This part is one of two parallel rails that carry a motorcycle or ATV on a low lift. Two swinging arms hold each rail, and the top must stay as low as possible when the arms lie down.

Datum: the rear pivot. The front pivot is 288 mm ahead at the same height.
- Pivot pins: 11.88 mm, crosswise.
- Arms: box tubes 50 mm wide and 30 mm high, ending 16 mm beyond their pins. Both run down toward the rear, at 7° to 56° from level.
- A rubber pad, 58 mm wide and 322 mm long, is glued on top.
- A flat cross tie, 25 x 8 mm, is welded to the inner side 171 mm ahead of the datum and 8 mm below it.
- Load: 3.3 kN down, possibly all at mid-span. In the lowest position the arms also stretch the rail between its pivots with 13 kN.
- Greasy, damp workshop. 6,000 a year.

To keep the top low, the rail wraps round the arms: an inverted channel, open below, in which the front arm lies when lowered. Inside it is 52.5 mm wide, which leaves 1.25 mm a side for coating and free movement. The roof's underside is 26 mm above the pins. An arm's end corner swings at √(16² + 15²) = 22 mm, so it clears.

The channel is 58.5 mm wide, 45 mm high and 327 mm long, of 3 mm S355. At mid-span the load gives 240 Nm. The 13 kN pull acts about 14 mm below the section's centroid and adds 185 Nm. Together with the direct pull that makes about 175 MPa, half of yield. At the pins, 13 kN on two 3 mm walls is about 180 MPa of bearing.

It is laser cut and bent twice, with an inside radius of one thickness. The 12 mm pivot holes are drilled through both walls together, so they line up. The flat top takes the pad without further work.

The part in CadQuery (millimetres):

```python
"""Saddle. Along x, from its rear pivot."""

import cadquery as cq

SPAN = 288
PIVOT_HOLE = 12
SADDLE_W, SADDLE_H, SADDLE_T, SADDLE_TOP, SADDLE_ENDS = 58.5, 45, 3, 29, (17, 22)


def cross_holes(d, *points):
    """Through holes along y at (x, z), to subtract."""
    return cq.Workplane("XZ").pushPoints(points).circle(d / 2).extrude(200, both=True)


def rounded_bar(inset):
    """Bar with rounded top edges, inset from the saddle's sides and top."""
    return (
        cq.Workplane("XY", origin=(-SADDLE_ENDS[0], 0, SADDLE_TOP - SADDLE_H))
        .box(
            SPAN + sum(SADDLE_ENDS),
            SADDLE_W - 2 * inset,
            SADDLE_H - inset,
            centered=(False, True, False),
        )
        .edges("|X and >Z")
        .fillet(2 * SADDLE_T - inset)
    )


saddle = (
    rounded_bar(0)
    .cut(rounded_bar(SADDLE_T))
    .cut(cross_holes(PIVOT_HOLE, (0, 0), (SPAN, 0)))
)

result = saddle
```
